A spray drone needs a tank for 40 litres that lifts out for washing. Sizes in mm from the ground on the mid-plane: x aft, y sideways, z up.

- It rests on three saddles that cradle its lower edges. The front one is at z 547.5, 100 wide, its edge at x -289. The side ones are at z 602, 48 long around x 46, their edges at y ±186.
- Below them it passes between beams 296 apart and behind a cross member at x -233.
- The beams are 30 wide, and their tops rise aft at 12°, through z 577 at x 0. A stop on each, at y ±163, keeps the tank from sliding aft; it reaches forward to x 90 at z 622.
- A battery stands behind it from x 98.
- The filler neck, 100 across, is welded on at (4, -92), z 766.
- The outlet faces aft at x 8, z 236, for a 30 mm pipe, and must drain the tank.
- A meter and a cable box are fixed to its back without piercing the wall.
- A level sensor, 34 across, is welded under its lowest floor at x -30 and senses through it.
- 400 N of liquid; farm chemicals.
- 30,000 a year.

The space is wide above the beams and narrow between them, so the tank is a broad top on a deep belly, 282 mm wide, with a sump at the bottom that slopes to the outlet. Together they hold about 41 litres, of which about 0.1 litre stays below the outlet's bore.

A closed hollow body of this shape is best blow moulded in one piece, split on the mid-plane. The filler's stub stands 6 mm up, well off that plane, so the mould half round it needs a slide that draws upward before the mould opens. HDPE resists farm chemicals, can be welded, and in its natural colour lets the level show through. The wall is 3 mm, and edges are rounded to 14 mm so that it doesn't thin out at the corners.

The rounded lower edges sit in the saddles, where the load goes straight into the upright walls. A channel 5 mm deep stiffens each flat flank of the belly. The back is flat at x = 44 mm, so that bosses can be welded on for meter and cable box. Short stubs take the filler neck and the outlet pipe, and are cut open after moulding.

CAD program (CadQuery, mm):

```python
"""Tank."""

import math
import cadquery as cq

Z = cq.Vector(0, 0, 1)
SIDES = (1, -1)  # right, left
FRONT_CORNER = (-265, 0, 490)  # where the side beams' axes begin, moved to the mid-plane
FRAME_SPAN = 557
BEAM_SLOPE = 12
BEAM_H = 60
SILL_Z = {"front": 547.5, "side": 602}
TANK_WALL = 3
TANK_ROUND = 14
TANK_FILLET = 4.5
FILLER = (4, -92)
FILLER_D = 100
FILLER_WELD = 766
OUTLET_WELD = 8
PUMP_AXIS = (56, 236)
UNION_D = 36
NIPPLE_D = 30
TANK_BACK = 44
sin, cos, tan = (lambda a, f=f: f(math.radians(a)) for f in (math.sin, math.cos, math.tan))


def point(frame, *p):
    return (frame * cq.Location(p)).toTuple()[0]


BEAM = cq.Location(FRONT_CORNER) * cq.Location((0, 0, 0), (0, 1, 0), -BEAM_SLOPE) * cq.Location((FRAME_SPAN / 2, 0, 0))


def sketch(points, h, r, inset=0):
    """A wire through points (x, z), square to the y axis at height h, its corners rounded by r and its edges moved in by inset."""
    p = [cq.Vector(*q) for q in points]
    hand = math.copysign(1, sum(p[i - 1].cross(p[i]).z for i in range(len(p))))
    corners = []
    for i in range(len(p)):
        a, b = (p[i] - p[i - 1]).normalized(), (p[(i + 1) % len(p)] - p[i]).normalized()
        tip = p[i] + Z.cross(a + b) * (hand * inset / (1 + a.dot(b)))
        bend = hand * math.atan2(a.cross(b).z, a.dot(b))
        radius = max(r - math.copysign(1, bend) * inset, 0.3)
        reach = radius * math.tan(abs(bend) / 2)
        middle = tip + (b - a).normalized() * (radius / math.cos(bend / 2) - radius)
        corners.append([(c.x, c.y) for c in (tip - a * reach, middle, tip + b * reach)])
    outline = cq.Workplane("XZ", origin=(0, h, 0)).moveTo(*corners[-1][2])
    for start, middle, end in corners:
        outline = outline.lineTo(*start).threePointArc(middle, end)
    return outline.close().val()


def new_edges(body, *parts):
    """The edges of a joined body where its parts meet."""
    old = cq.Compound.makeCompound([e for part in parts for e in part.Edges()])
    return body.edges().filter(lambda e: cq.Vertex.makeVertex(*e.positionAt(0.5).toTuple()).distance(old) > 1e-4)


SHOULDER = point(BEAM, 0, 0, BEAM_H / 2 + 20.5)
TANK_TOP = [((0, 186, 600), (0, 1, 0.02)), ((-288, 0, 600), (-1, 0.02, 0.02)), ((92, 0, 600), (1, 0.02, 0.02)), ((0, 0, 760), (0, 0, 1)), ((-70, 0, 758), (-0.26, 0.02, 1)),
            ((-288, 0, 668), (-1, 0.02, 0.7)), ((-288, 130, 600), (-1, 1, 0.03)), ((-70, 186, 716), (-0.26, 1, 1)),
            (SHOULDER, (sin(BEAM_SLOPE), 0, -cos(BEAM_SLOPE))), ((0, 0, SILL_Z["front"]), (0, 0, -1))]
TANK_SILL = [((0, 183, 600), (0, 1, 0.02)), ((89, 0, 600), (1, 0.02, 0.02)), ((-20, 0, 600), (-1, 0, 0)), ((0, 0, 660), (0, 0, 1)), ((0, 0, SILL_Z["side"]), (0, 0, -1))]
TANK_BELLY = [((0, 141, 560), (0, 1, -0.02)), ((-229, 0, 560), (-1, 0.02, -0.02)), ((TANK_BACK, 0, 400), (1, 0, 0)), ((0, 0, 660), (0, 0, 1)), ((0, 0, 278), (0, 0.02, -1)),
              ((-226, 0, 425), (-1, 0.02, -0.42)), ((0, 137, 320), (0, 1, -0.9)), ((-229, 112, 560), (-1, 1, -0.03)), ((-185, 0, 314), (-0.33, 0.02, -1))]
TANK_SUMP = [((0, 0, 340), (0, 0, 1)), ((0, 0, 203), (0, 0.02, -1)), ((0, 0, 240), (1, 0, 0)), ((-70, 0, 203), (-1.05, 0.02, -1)), ((0, 34, 203), (0, 1, -0.65)), ((-186, 0, 300), (-1, 0, 0))]
TANK_CHANNEL, CHANNEL_DEPTH = [(-140, 480), (-128, 400), (2, 400), (8, 505), (-22, 505), (-30, 428), (-100, 428), (-110, 480)], 5  # stiffens each flank


def faceted(facets, inset):
    """A convex body with rounded edges."""
    core = cq.Workplane("XY").box(1000, 1000, 2000)
    for p, n in facets:
        for s in SIDES if n[1] else (1,):
            normal = cq.Vector(n[0], s * n[1], n[2]).normalized()
            origin = cq.Vector(p[0], s * p[1], p[2]) - normal * TANK_ROUND
            core = core.cut(cq.Workplane(cq.Plane(origin, normal=normal)).rect(6000, 6000).extrude(3000))
    skins = core.shell(TANK_ROUND - inset, kind="arc").val().Shells()
    return cq.Solid.makeSolid(max(skins, key=lambda skin: skin.BoundingBox().DiagonalLength))


def tank_body(inset):
    blocks = [faceted(facets, inset) for facets in (TANK_TOP, TANK_SILL, TANK_BELLY, TANK_SUMP)]
    body = cq.Workplane(obj=blocks[0].fuse(*blocks[1:]).clean())
    body = new_edges(body, *blocks).fillet(TANK_FILLET + inset)

    filler = cq.Workplane("XY", origin=(*FILLER, 730)).circle(FILLER_D / 2 - inset).extrude(FILLER_WELD - 730)
    outlet = cq.Workplane("YZ", origin=(-20, 0, PUMP_AXIS[1])).circle((UNION_D - 1) / 2 - inset).extrude(OUTLET_WELD - inset + 20)
    for boss in (filler, outlet):
        joined = body.union(boss)
        body = new_edges(joined, body.val(), boss.val()).fillet(TANK_FILLET + inset)

    floor = TANK_BELLY[0][0][1] - 2 - CHANNEL_DEPTH - inset
    spread = inset * tan(20)
    for s in SIDES:
        sections = [sketch(TANK_CHANNEL, s * floor, 12, -spread), sketch(TANK_CHANNEL, s * (floor + 8), 12, -spread - 8 * tan(50))]
        body = body.cut(cq.Workplane(obj=cq.Solid.makeLoft(sections, True)))
    return body


tank = tank_body(0).cut(tank_body(TANK_WALL))
tank = tank.cut(cq.Workplane("YZ", origin=(OUTLET_WELD, 0, PUMP_AXIS[1])).circle(NIPPLE_D / 2).extrude(-12))

result = tank
```
